- Closes the four corner openings of a battery tray; the rear two also tie the tray to the truck's bulkhead.
- From one datum (x forward, y from the truck's centre line, z from the floor): the tray's edges are at x 608 and 947, and the bulkhead's face is at x 600.
- Each opening lies between the battery's guide, inner face y 502.5, and the tray's outer side, y 590. The tray stands on the legs at z 230; its deck is at z 298 and the guide's top at z 360.
- The bulkhead has an M8 thread at y 546.75 and z 336 on each side.
- Load: in an emergency stop the 750 kg battery and its tray pull forward at 2.2 m/s², about 0.85 kN on each screw.
- One piece should serve all four places: 600 a year.

Only 8 mm separates the tray from the bulkhead, so an 8 mm plate fills the gap and the tray seats flat. I cut it from S355 by laser, 86.5 wide and 130 high. It reaches from the leg's top to the guide's top and can be welded to deck and side.

The screw pulls 38 mm above the deck. Taken as a cantilever from there, the plate sees 850 x 38 / 923 = 35 MPa.

The 9 mm hole gives an M8 screw some play for weld scatter. It lies midway across the width, so the same plate fits left and right without being turned. The front pair has the hole too, unused; that costs less than keeping a second piece.

The part in CadQuery (millimetres):

```python
"""Tray end."""

import cadquery as cq

LEG_TOP = 230
BATTERY = (614, 945, -500, 500, 298, 812)
TRAY_T, TRAY_Y, TRAY_X, GUIDE_H, BATTERY_GAP = 8, 590, (608, 947), 62, 2.5
BAY_Y = BATTERY[3] + BATTERY_GAP
TRAY_SCREWS = [(s * (BAY_Y + 1 + TRAY_Y) / 2, BATTERY[4] + 38) for s in (-1, 1)]


def across(x):
    """Sketched in y and z; faces forward."""
    return cq.Workplane("YZ", origin=(x, 0, 0))


plate = (
    across(TRAY_X[1])
    .moveTo(BAY_Y + 1, LEG_TOP)
    .rect(TRAY_Y - BAY_Y - 1, BATTERY[4] + GUIDE_H - LEG_TOP, centered=False)
    .extrude(TRAY_T)
)
screws = across(TRAY_X[1]).pushPoints(TRAY_SCREWS[1:]).circle(9 / 2).extrude(TRAY_T)

result = plate.cut(screws)
```
